- Datum: joint face with the housing, and shaft axis; rearward positive, +y toward the connector.
- Job: closes a servo motor's housing, guides the rear bearing and carries the encoder.
- Housing: bore 48.6 mm, O-ring of 1.5 mm. Four M3 screws at radius 27 mm (60, 120, 210, 330°).
- Cover: joint face at 5 mm, bore 45 mm and 5.5 mm deep, O-ring of 1 mm. Its four M3 screws pass through at radius 28 mm (30, 150, 240, 300°).
- Bearing: 22 × 7 mm, from −25.6 to −18.6 mm. It slides, with a 1.6 mm spring behind it, and must not creep round. Load 49 N radial, 55 N axial.
- Encoder: 36 mm across, from −3.75 mm back. Its spring plate screws down at −5 mm, with two M2.5 screws at x = ±16 mm.
- A lead socket, 13.4 × 4.2 mm, passes at y = −16 mm. An earth lug needs a bare M3 point.
- The shaft passing through is 8 mm.
- 20,000 a year.

The encoder begins ahead of the joint face and the bearing lies further forward still, so the shield becomes a deep cup, whose hub reaches 27 mm into the housing. Die-cast A380 forms the cup, posts and lead passage in one shot.

A 3 mm web at −14 mm closes the cup. The bearing hub stands on its front. Housing spigot and bearing seat both face forward, so one chucking can turn them together. The seat has 0.02 mm of play for sliding, and a groove for an O-ring that grips the outer ring against creep.

Two posts rise from the web to −5 mm, with M2.5 threads 6.5 mm deep. The passage is 13.6 × 4.8 mm, which clears the socket by 0.1 mm at each end. A low step beside it takes the earth screw.

The shield's own screw heads are sunk 1.8 mm, so that the cover closes over them; 3.2 mm of plate remains to clamp.

The part in build123d (millimetres):

```python
"""Rear shield."""

from functools import cache
from math import cos, radians, sin, tan
from build123d import *

FRAME = 55
FLANGE_SCREW_R, FLANGE_SCREW_ANGLES = 27, (60, 120, 210, 330)  # M3; the shield's own screws, into the housing
COVER_SCREW_R, COVER_SCREW_ANGLES = 28, (30, 150, 240, 300)
DRAFT, CORE_DRAFT = 1, 2  # degrees, outside and inside of the die castings
ROOT_R = 0.6  # inside corners of the castings
STOCK = 0.6  # on the castings' machined faces
LEAD_IN = 0.5
M3 = 3
M3_CLEAR = 3.4
M3_HEAD_SEAT = 6
DRILL_POINT = 140
GROOVE_W = 2
GROOVE_DEPTH = 1.15
THIN_GROOVE_W = 1.3
THIN_GROOVE_DEPTH = 0.8
BOLT_CIRCLE = 63
SPIGOT_L = 6
SPIGOT_PLAY = 0.04
SPIGOT_GROOVE = 2  # from the joint face to the O-ring's groove
RELIEF_R = 5  # round the mounting bolts' heads
FLUTE_AT, FLUTE_W, FLUTE_DEPTH = 8, 8, 1.6
EDGE_R, LOBE_R = 1.5, 2.5
REAR_BORE = 48.6
SHIELD_T = 5
SHIELD_HEAD_DEPTH = 1.8  # takes an ISO 7380 button head under the cover, and leaves its screw over one diameter of grip
REAR_BEARING = (8, 22, 7, 12.5)  # 608
CUP_D, CUP_BORE, WEB_Z, WEB_T = 44.4, 41.4, -14, 3
REAR_HUB_D, SEAT_DEPTH, SHAFT_HOLE = 26, 10, 14
SEAT_Z = WEB_Z - WEB_T
HUB_TIP = SEAT_Z - SEAT_DEPTH
FLOAT_PLAY, SPRING_GAP = 0.02, 1.6
CREEP_RING_Z = SEAT_Z - SPRING_GAP - REAR_BEARING[2] / 2  # an O-ring lets the outer ring slide, but not turn
COVER_SEAT_D, COVER_SPIGOT_L, COVER_GROOVE = 45, 4.5, 1.5
SPIGOT_END = SHIELD_T + COVER_SPIGOT_L
POST_R, POST_W, POST_Z, POST_THREAD, POST_DRILL = 16, 7, -5, 6.5, 7.5  # M2.5
PASSAGE_Y, PASSAGE_L, PASSAGE_W, PASSAGE_CORNER = -16, 13.6, 4.8, 0.8  # lets the power socket through
EARTH_AT = (-13.5, -7.5)
EARTH_BOSS_D = 7
EARTH_Z = -10.5


def slope(angle):
    return tan(radians(angle))


def polar(r, angle):
    return r * cos(radians(angle)), r * sin(radians(angle))


FRONT_PORTS = [polar(FLANGE_SCREW_R, angle) for angle in FLANGE_SCREW_ANGLES]
COVER_PORTS = [polar(COVER_SCREW_R, angle) for angle in COVER_SCREW_ANGLES]


def section(*points):
    """Half section of a round piece, from (diameter, z) corners."""
    with BuildSketch(Plane.XZ) as half:
        Polygon(*[(d / 2, z) for d, z in points], align=None)
    return half.sketch


def band(inside, outside, z0, z1):
    """Half section of a plain ring."""
    return section((inside, z0), (outside, z0), (outside, z1), (inside, z1))


def tapped_hole(d, drill, thread, depth):
    """A blind tapped hole down from z = 0, with its chamfer and the drill's point."""
    with BuildPart() as hole:
        point = drill / 2 / slope(DRILL_POINT / 2)
        revolve(section((0, 0), (d + 0.4, 0), (d, -0.2), (d, -thread), (drill, -thread), (drill, -depth), (0, -depth - point)), Axis.Z)
    return hole.part


def frame_outline():
    """Section of the housing: flat top and bottom, bolt reliefs in the corners, two flutes a side."""
    bolt = polar(BOLT_CIRCLE / 2, 45)[0]
    flute_r = (FLUTE_W**2 / 4 + FLUTE_DEPTH**2) / (2 * FLUTE_DEPTH)
    with BuildSketch() as outline:
        Rectangle(FRAME, FRAME)
        with GridLocations(2 * (bolt + RELIEF_R), 2 * (bolt + RELIEF_R), 2, 2):
            RectangleRounded(4 * RELIEF_R, 4 * RELIEF_R, RELIEF_R, mode=Mode.SUBTRACT)
        with GridLocations(FRAME + 2 * (flute_r - FLUTE_DEPTH), 2 * FLUTE_AT, 2, 2):
            Circle(flute_r, mode=Mode.SUBTRACT)
        fillet([v for v in outline.vertices() if abs(v.X) > FRAME / 2 - 0.01], EDGE_R)
        fillet([v for v in outline.vertices() if abs(v.Y) > FRAME / 2 - 0.01], LOBE_R)
    return outline.sketch


def end_plate(top):
    """Cast plate of the housing's outline, drafted from the die's parting up to top."""
    parting = Plane.XY.offset(-STOCK)
    with BuildPart() as plate:
        extrude(parting * frame_outline(), top + STOCK)
        draft(plate.faces().sort_by(Axis.Z)[1:-1], parting, DRAFT)
    return plate.part


def spigot(d, root, tip, groove, width=GROOVE_W, depth=GROOVE_DEPTH):
    """Outside corners of a spigot from its root to its tip, with an O-ring groove and a lead-in."""
    way, d = (1 if tip > root else -1), d - SPIGOT_PLAY
    near, far, floor = root + way * groove, root + way * (groove + width), d + SPIGOT_PLAY - 2 * depth
    return [(d, root), (d, near), (floor, near), (floor, far), (d, far), (d, tip - way * LEAD_IN), (d - 2 * LEAD_IN, tip)]


def passage_outline(grow=0):
    with BuildSketch() as outline:
        RectangleRounded(PASSAGE_L + 2 * grow, PASSAGE_W + 2 * grow, PASSAGE_CORNER + grow)
    return outline.sketch


def cup_bore(z):
    """Diameter of the shield's cast cup."""
    return CUP_BORE - 2 * (SPIGOT_END + STOCK - z) * slope(CORE_DRAFT)


def passage_core():
    with BuildPart() as core:
        with BuildSketch(Plane.XY.offset(SEAT_Z - 2 * ROOT_R)):
            with Locations((0, PASSAGE_Y)):
                add(passage_outline())
        extrude(amount=WEB_T + 4 * ROOT_R, taper=-DRAFT)
    return core.part


@cache
def rear_shield_casting():
    rear, hub_tip, lean = SPIGOT_END + STOCK, HUB_TIP - STOCK, 2 * slope(CORE_DRAFT)
    with BuildPart() as casting:
        add(end_plate(SHIELD_T + STOCK))
        # Spigots for housing and cover
        with BuildSketch(Plane.XY.offset(-STOCK)):
            Circle(REAR_BORE / 2 + STOCK)
        extrude(amount=STOCK - SPIGOT_L, taper=CORE_DRAFT)
        with BuildSketch(Plane.XY.offset(SHIELD_T + STOCK)):
            Circle(COVER_SEAT_D / 2 + STOCK)
        extrude(amount=COVER_SPIGOT_L, taper=CORE_DRAFT)
        # Cup and bearing hub
        revolve(section((0, -SPIGOT_L), (CUP_D - (SPIGOT_L + SEAT_Z) * lean, -SPIGOT_L), (CUP_D, SEAT_Z), (REAR_HUB_D + (SEAT_Z - hub_tip) * lean, SEAT_Z),
                        (REAR_HUB_D, hub_tip), (0, hub_tip)), Axis.Z)
        seat = REAR_BEARING[1] - STOCK
        revolve(section((0, hub_tip), (seat, hub_tip), (seat - 0.8, SEAT_Z - STOCK), (SHAFT_HOLE, SEAT_Z - STOCK), (SHAFT_HOLE + 0.4, WEB_Z),
                        (cup_bore(WEB_Z), WEB_Z), (CUP_BORE, rear), (0, rear)), Axis.Z, mode=Mode.SUBTRACT)
        fillet([e for e in casting.edges().filter_by(GeomType.CIRCLE) if abs(e.arc_center.X) < 0.01 and SHAFT_HOLE < 2 * e.radius - 1 < REAR_BORE - 2
                and min(abs(e.arc_center.Z - z) for z in (SEAT_Z, WEB_Z, -SPIGOT_L)) < 0.01], ROOT_R)
        # Posts for the encoder's spring plate, and the step for the earth screw
        with BuildSketch(Plane.XY.offset(WEB_Z)):
            with PolarLocations(POST_R + POST_W, 2):
                SlotCenterToCenter(2 * POST_W, POST_W)
            Circle(CUP_BORE / 2 + 0.5, mode=Mode.INTERSECT)
        extrude(amount=POST_Z + STOCK - WEB_Z, taper=CORE_DRAFT)
        with BuildSketch(Plane.XY.offset(WEB_Z)):
            with Locations((EARTH_AT[0] + EARTH_BOSS_D / 2, EARTH_AT[1] - EARTH_BOSS_D / 2)):
                RectangleRounded(2 * EARTH_BOSS_D, 2 * EARTH_BOSS_D, EARTH_BOSS_D / 2 - 0.5, align=(Align.MAX, Align.MIN))
            Circle(CUP_BORE / 2, mode=Mode.INTERSECT)
        extrude(amount=EARTH_Z - WEB_Z, taper=CORE_DRAFT)
        add(passage_core(), mode=Mode.SUBTRACT)
    return casting.part


REAR_SEAT_D, POST_TRIM_D = REAR_BEARING[1] + FLOAT_PLAY, cup_bore(POST_Z) - 0.8
SHIELD_SEAT = [(REAR_SEAT_D + 2 * LEAD_IN, HUB_TIP), (REAR_SEAT_D, HUB_TIP + 2 * LEAD_IN), (REAR_SEAT_D, SEAT_Z), (0, SEAT_Z)]
CREEP_GROOVE = REAR_BEARING[1] + 2 * THIN_GROOVE_DEPTH, CREEP_RING_Z - THIN_GROOVE_W / 2, CREEP_RING_Z + THIN_GROOVE_W / 2
SHIELD_SPIGOT = spigot(REAR_BORE, 0, -SPIGOT_L, SPIGOT_GROOVE)
COVER_SPIGOT = spigot(COVER_SEAT_D, SHIELD_T, SPIGOT_END, COVER_GROOVE, THIN_GROOVE_W, THIN_GROOVE_DEPTH)

post_hole = tapped_hole(2.5, 2.05, POST_THREAD, POST_DRILL)
with BuildPart() as shield:
    add(rear_shield_casting())
    # Turned faces
    revolve(section((2 * FRAME, 0), *SHIELD_SPIGOT, (SHIELD_SPIGOT[-1][0], HUB_TIP), *SHIELD_SEAT, (0, POST_Z), (POST_TRIM_D, POST_Z), (POST_TRIM_D, SPIGOT_END),
                    *COVER_SPIGOT[::-1], (2 * FRAME, SHIELD_T)), Axis.Z, mode=Mode.INTERSECT)
    revolve(band(0, *CREEP_GROOVE), Axis.Z, mode=Mode.SUBTRACT)
    with Locations(Plane.XY.offset(SHIELD_T)):
        with Locations(*FRONT_PORTS):
            CounterBoreHole(M3_CLEAR / 2, M3_HEAD_SEAT / 2, SHIELD_HEAD_DEPTH)
        with Locations(*COVER_PORTS):
            Hole(M3_CLEAR / 2)
    with Locations(Plane.XY.offset(POST_Z)):
        with PolarLocations(POST_R, 2):
            add(post_hole, mode=Mode.SUBTRACT)
    with Locations((*EARTH_AT, EARTH_Z)):
        Hole(M3 / 2, EARTH_Z - SEAT_Z + ROOT_R)

result = shield.part
```
